When our delivery robot backs into its dock, two metal strips on its rear touch the charger. We need the insulator that carries them.

It sits on a flat panel, 110 mm square, sunk into the robot's round skin. The panel lies 240 mm behind the robot's axis, and the skin round it bulges to 250. The strips have to stand slightly proud of that. They are brass, 80 x 12 x 2 mm, lying level one above the other, 24 mm apart between centres. Each has two M3 studs, 56 mm apart, that run back through the panel to nuts inside; tightening them clamps everything. Measured from midway between the strips, the panel is free for 38 mm downward and 38 mm upward.

The charge is 54.6 V at 3 A. Docking can press with 150 N. Guests and cleaners can touch it. 2,000 a year.

Strips within reach, live in the dock and with 3 A through them, call for a flame-retardant insulator, so the block is moulded in PC-ABS V0.

Its depth follows from the skin: 240 + 9 + 2 mm puts the strips' faces at 251, 1 mm proud of the round body. In outline it is 94 x 50 mm, which leaves about 6.5 mm of plastic round the strips at the face and 12 mm between the two. The corners are rounded and the sides lean by 3 degrees, for the mould and for the hand.

A solid 9 mm block would sink as it cools, so it is hollow from behind, with a 2.2 mm wall. Four tubes, 6.6 mm across, run back to the panel round the 3.4 mm stud holes. They carry the nuts' clamping and the dock's push straight through. At the panel they have about 94 mm² together, so 150 N makes only 1.6 MPa.

The model, in CadQuery:

```python
"""Contact block. It lies with its open back on the panel at z = 0; the origin is midway between the strips, and y points up on the robot."""

import cadquery as cq

DRAFT = 1  # on the tubes and the stud holes
INSIDE_ROUND = 1.2  # between the walls of small mouldings
STRIP_SIZE, STRIP_ZS, STUD_X, BLOCK_DEPTH = (80, 12, 2), (122, 146), 28, 9
CLEAR = {3: 3.4, 4: 4.5, 5: 5.5, 6: 6.6}  # clearance holes to ISO 273

STRIP_PITCH = STRIP_ZS[1] - STRIP_ZS[0]


def contact_block_form(inset):
    outline = (
        cq.Sketch()
        .rect(STRIP_SIZE[0] + 14 - 2 * inset, STRIP_PITCH + 26 - 2 * inset)
        .vertices()
        .fillet(10 - inset)
    )
    return (
        cq.Workplane("XY")
        .placeSketch(outline)
        .extrude(BLOCK_DEPTH - inset, taper=3)
        .faces(">Z")
        .edges()
        .fillet(INSIDE_ROUND if inset else 2)
    )


studs = (
    cq.Workplane("XY")
    .rarray(2 * STUD_X, STRIP_PITCH, 2, 2)
    .circle(6.6 / 2)
    .extrude(BLOCK_DEPTH - 1, taper=-DRAFT)
)
stud_holes = (
    cq.Workplane(cq.Plane(origin=(0, 0, BLOCK_DEPTH), xDir=(1, 0, 0), normal=(0, 0, -1)))
    .rarray(2 * STUD_X, STRIP_PITCH, 2, 2)
    .circle(CLEAR[3] / 2)
    .extrude(BLOCK_DEPTH, taper=-DRAFT)
)

block = contact_block_form(0).cut(contact_block_form(2.2)).union(studs).cut(stud_holes)

result = block
```
